- Covers the spinning rotor of a bench centrifuge; the user must see the rotor through it.
- Datum: rotor axis, z up from the bench, front −y; mm.
- Turns on a Ø4 pin along x at y 88, z 64.5, between cheeks whose inner faces are at x ±25.4. The cheeks stand on a hinge block, 60 wide at its top, z 59.5, which the rim must clear.
- A torsion spring on the pin, 19 long and 7.2 across, lifts it with 137 N mm. Its upper leg points forward.
- Open, it must stop against the rear panel (y 93.3 at z 55, leaning 1 degree), past upright.
- Shut, it lands on a ledge whose outer edge has radius 82.5, drawn out to 86.3 at the front: z 54.5 at the sides, rising 19 at the front and 4.5 at the rear. A collar of radius 78 stands inside, its top at z 80; the ledge falls inward to it, at the front to z 66.
- Latch hook, 9 wide: barb underside z 73.9, from y −82.1 to −84; top z 77.6.
- Rotor and tubes sweep r 67 at z 83 and r 62 up to z 101.
- Wiped with 70% ethanol. 10,000 a year.

A see-through cover that bears knocks and ethanol wipes points to polycarbonate, injection moulded between polished halves. The wall is 2.4 mm. The dome clears the sweeping rotor and follows the ledge's wave with a 0.1 mm gap.

Four knuckles, about 3.2 mm thick with 4.2 mm holes, turn on the pin; the 0.2 mm leaves room for damping grease. Each runs on into a tail 3 mm thick that lies flat on the rear panel at 97 degrees, so the stop is part of the lid. A notch in the rim, about 20 mm wide, makes room for the spring, with a seat above for its upper leg.

For the hook there is a sill inside the front rim, 13 mm wide, its top at z 73.6. The pocket above it is an undercut, formed by one long slide through the core. That slide leaves a small window in the rear wall, which lies behind the collar.

CAD program (FreeCAD, mm):

```python
"""Lid."""

import math
import FreeCAD as App
import Part
from FreeCAD import Vector

NOSE = [1, 0.76, 0.49, 0.27, 0.11, 0.03, 0, 0, 0, 0, 0, 0, 0]
WAVE = [19, 14, 7.7, 3.5, 1.2, 0.2, 0, 0, 0.1, 0.7, 3, 4.5, 4.5]
WALL, DRAFT = 2, 1
SHUT_OFF = 3  # lean of the faces on which a mould's halves shut
HEM_Z, SEAM_Z, RIM_Z = 5.5, 54.5, 80
SEAM = (82.5, SEAM_Z, 3.8, 1)
LEDGE = (72.5, SEAM_Z, -1, 0.4)
BLOCK_W, BLOCK_Y, BLOCK_Z = 62, 94.2, 59.5  # hinge block: width and rear face at its foot, height of its top
DOME = [(82.7, 50, 5.5), (81.9, 64, 5.5), (79.9, 80, 4.5), (75.8, 94, 2.3), (68.4, 106, 0.8), (57.5, 115.7, 0),
        (45, 121.6, 0), (31, 125.1, 0), (16.5, 127.2, 0), (2, 128, 0)]
LID_WALL, LID_GAP, LID_OPEN = 2.4, 0.1, 97
HINGE_Y = 88
HINGE_Z = 64.5
PIN_D = 4
KNUCKLE_HOLE = PIN_D + 0.2
KNUCKLE_X = (11.6, 23.5)
KNUCKLE_T = 3.2
TAIL_L, TAIL_T = 9.5, 3  # each knuckle's tail lands flat on the rear panel when the lid is open
COIL_WIRE = 1.2
COIL_R = 3
COIL_LEG = 9
LEG_SEAT = 6.5
NOTCH_W, NOTCH_Z = 20.2, HINGE_Z + COIL_R + COIL_WIRE / 2
CATCH_Y, CATCH_W, CATCH_T, CATCH_Z = -82.4, 13, 1.9, 73.6  # rear face and top of the sill inside the lid's rim
HOOK_W = 9
HOOK_TOP = 77.6
BARB = 1.6


def tan(degrees):
    return math.tan(math.radians(degrees))


def polar(radius, degrees):
    return radius * math.cos(math.radians(degrees)), radius * math.sin(math.radians(degrees))


def outline(radius, z, nose=0, wave=0):
    """The egg-shaped plan at one height, lifted by a share of the wave."""
    steps = [abs(k - 12) for k in range(24)]
    points = [Vector(*polar(radius + nose * NOSE[s], 90 + 15 * k), z + wave * WAVE[s]) for k, s in enumerate(steps)]
    curve = Part.BSplineCurve()
    curve.interpolate(Points=points, PeriodicFlag=True, Parameters=[float(k) for k in range(25)])
    return Part.Wire([curve.toShape()])


def ruled(*outlines):
    return Part.makeLoft([outline(*o) for o in outlines], True, True)


def rectangle(w, t, z):
    x, y = w / 2, t / 2
    return Part.makePolygon([Vector(-x, -y, z), Vector(x, -y, z), Vector(x, y, z), Vector(-x, y, z), Vector(-x, -y, z)])


def rib(w, t, z0, z1, draft=0.5):
    """A rectangular rib, w by t at z0, that narrows toward z1."""
    less = 2 * abs(z1 - z0) * tan(draft)
    return Part.makeLoft([rectangle(w, t, z0), rectangle(w - less, t - less, z1)], True, True)


def rear_y(z):
    return BLOCK_Y - (z - HEM_Z) * tan(DRAFT)


def dome(inset):
    """The lid as a solid, less a skin of that thickness."""
    rows = []
    for before, (r, z, nose), after in zip(DOME[:1] + DOME, DOME, DOME[1:] + DOME[-1:]):
        lean = math.atan2(before[0] - after[0], after[1] - before[1])
        rows.append(outline(r - inset * math.cos(lean), z - inset * math.sin(lean), nose))
    return Part.makeLoft(rows, True, False, False, 8)


def under_lid(gap):
    """All that lies under the lid's rim: the ledge and the hinge block."""
    r, z, nose, wave = (2 * a - b for a, b in zip(SEAM, LEDGE))
    ledge = ruled((r + 5, 30, nose), (r, z + gap, nose, wave), (LEDGE[0], z + gap, *LEDGE[2:]), (60, 40))
    block = rib(BLOCK_W + 1 + 2 * gap, 36, BLOCK_Z + gap + 0.2, 40, -SHUT_OFF)
    return ledge.fuse(block.translated(Vector(0, 85, 0)))


def spring_room():
    """The notch in the lid's rim for its spring."""
    return rib(NOTCH_W + 2 * LID_GAP, 18, BLOCK_Z - 1, NOTCH_Z).translated(Vector(0, 85, 0))


def catch_pocket():
    """The room for the hook's barb over the sill; the slide that forms it leaves a window in the rear wall, behind the collar."""
    tip, back, top = CATCH_Y - BARB - 0.3, HINGE_Y + 30, HOOK_TOP + 0.4
    half = HOOK_W / 2 + 0.6
    points = [(tip, CATCH_Z), (back, CATCH_Z), (back, top), (CATCH_Y, top), (tip, CATCH_Z + 1), (tip, CATCH_Z)]
    profile = Part.makePolygon([Vector(-half, y, z) for y, z in points])
    return Part.Face(profile).extrude(Vector(2 * half, 0, 0))


def on_tail(z, out=0):
    """The point of a knuckle's tail that comes to lie out from the rear panel at height z, taken from the hinge axis with the lid shut."""
    return App.Rotation(Vector(1, 0, 0), LID_OPEN).multVec(Vector(0, rear_y(z) + out - HINGE_Y, z - HINGE_Z))


def knuckle_underside():
    """A knuckle's lower edge, from the dome round the pin to the tip of its tail, along which the mould parts; its back leans."""
    root, back = on_tail(BLOCK_Z + 0.15), Vector(0, *polar(1, -SHUT_OFF))
    r = root.dot(back)
    bottom, middle, end = Vector(0, 0, -r), Vector(0, *polar(r, -(90 + SHUT_OFF) / 2)), back * r
    return [
        Part.LineSegment(Vector(0, -14, BLOCK_Z + 0.3 - HINGE_Z), bottom).toShape(),
        Part.Arc(bottom, middle, end).toShape(),
        Part.LineSegment(end, root).toShape(),
        Part.LineSegment(root, on_tail(HINGE_Z - TAIL_L)).toShape(),
    ]


def make_lid():
    tip, underside = HINGE_Z - TAIL_L, knuckle_underside()
    upper = Part.makePolygon([on_tail(tip), on_tail(tip, TAIL_T), Vector(0, -14, 13), underside[0].Vertexes[0].Point])
    profile = Part.Face(Part.Wire(underside + upper.Edges))
    knuckle = profile.translated(Vector(-KNUCKLE_T, 0, 0)).extrude(Vector(2 * KNUCKLE_T, 0, 0))
    knuckle = knuckle.common(rib(KNUCKLE_T + 0.1, 32, BLOCK_Z - HINGE_Z - 5, 14))

    # seat for the spring's upper leg; the spring's notch trims its underside to NOTCH_Z
    seat = Part.makeBox(2 * KNUCKLE_X[0], 2 * LEG_SEAT, WALL + 1,
                        Vector(-KNUCKLE_X[0], HINGE_Y - COIL_LEG - LEG_SEAT, NOTCH_Z - 1))
    knuckles = seat.multiFuse([knuckle.translated(Vector(side * x, HINGE_Y, HINGE_Z))
                               for x in KNUCKLE_X for side in (-1, 1)])
    knuckles = knuckles.cut(Part.makeCylinder(KNUCKLE_HOLE / 2, BLOCK_W, Vector(-BLOCK_W / 2, HINGE_Y, HINGE_Z), Vector(1, 0, 0)))

    sill = rib(CATCH_W, 4.15, RIM_Z + 1, CATCH_Z - CATCH_T).translated(Vector(0, CATCH_Y - 2, 0))
    foot = [e for e in sill.Edges if e.CenterOfMass.z < CATCH_Z - CATCH_T + 0.01]
    sill = sill.makeChamfer(0.8, 0.4, [max(foot, key=lambda e: e.CenterOfMass.y)])

    # the sill is left standing where the lid is hollowed
    hollow = dome(LID_WALL).cut(sill)
    lid = dome(0).cut(under_lid(LID_GAP)).fuse(knuckles).cut(hollow)
    return lid.cut(spring_room()).cut(catch_pocket())


result = make_lid()
Part.show(result)
```
